Posts at the front corners of a roller-deck car hold an emergency pull rope and a photo-eye. Heights here are above the foot plate on which the post is welded. The rope's fitting is held by an M8 bolt at 652 mm, and the post with its 3 mm cap is to end at 668 mm. The eye's bracket hangs on another M8 bolt at 218 mm. Its M18 barrel looks right through the post at 138 mm, along the track. Each bolt runs through a welded-in sleeve 14 mm across. A brace toward the car's middle meets the post about 194 mm up. The rope may pull across the track with 500 N. On the right-hand post, a stop bar for pallets joins 53 mm up and may push outward with 1.25 kN. Pallets pass 90 mm from the post's axis. We need 50 a year.

Above the brace the post is a cantilever: 500 N x (652 - 194) mm = 229 N m. Square tube 60 x 60 x 3 in S235 has about 11,700 mm³, so that is 20 MPa, and the rope's end hardly moves. The stop bar's 66 N m, below the brace, is less. A flat side also gives rope fitting and eye bracket a true face to sit on. At 30 mm from its axis, the tube leaves 60 mm to a passing pallet.

It is sawn square to 665 mm and drilled through both walls in a jig. Two 14 mm holes take the sleeves, without which a tightened M8 bolt would pull the 3 mm walls together. A 20 mm hole lets the M18 barrel through with 1 mm all round, for the play of its bracket on the bolt. The eye cannot be tilted in it: the bracket's seat on the flat side aims it at its reflector. All three lie on the middle line of the walls, where the rope's pull causes least stress. Paint follows welding.

The part in CadQuery (millimetres):

```python
"""Front post."""

import cadquery as cq

TOP = 450
POST, POST_WALL, POST_TOP, POST_CAP_T = 60, 3, 1130, 3
FOOT_T = 12
FOOT_Z = TOP + FOOT_T
POST_L = POST_TOP - POST_CAP_T - FOOT_Z
SLEEVE_D = 14  # round each of the two bolts
ROPE_Z = 1114
EYE_Z, EYE_BOLT_Z, EYE_HOLE = 600, 680, 20


def hollow_section(w, h, wall, length):
    """Cold-formed hollow section, EN 10219."""
    outer = cq.Workplane("XY").rect(w, h).extrude(length).edges("|Z").fillet(2 * wall)
    inner = (
        cq.Workplane("XY")
        .rect(w - 2 * wall, h - 2 * wall)
        .extrude(length)
        .edges("|Z")
        .fillet(wall)
    )
    return outer.cut(inner)


FRONT_POST_HOLES = [(ROPE_Z, SLEEVE_D), (EYE_BOLT_Z, SLEEVE_D), (EYE_Z, EYE_HOLE)]

tube = hollow_section(POST, POST, POST_WALL, POST_L)
for z, d in FRONT_POST_HOLES:
    tube = tube.cut(
        cq.Workplane("XZ").center(0, z - FOOT_Z).circle(d / 2).extrude(POST, both=True)
    )

result = tube
```
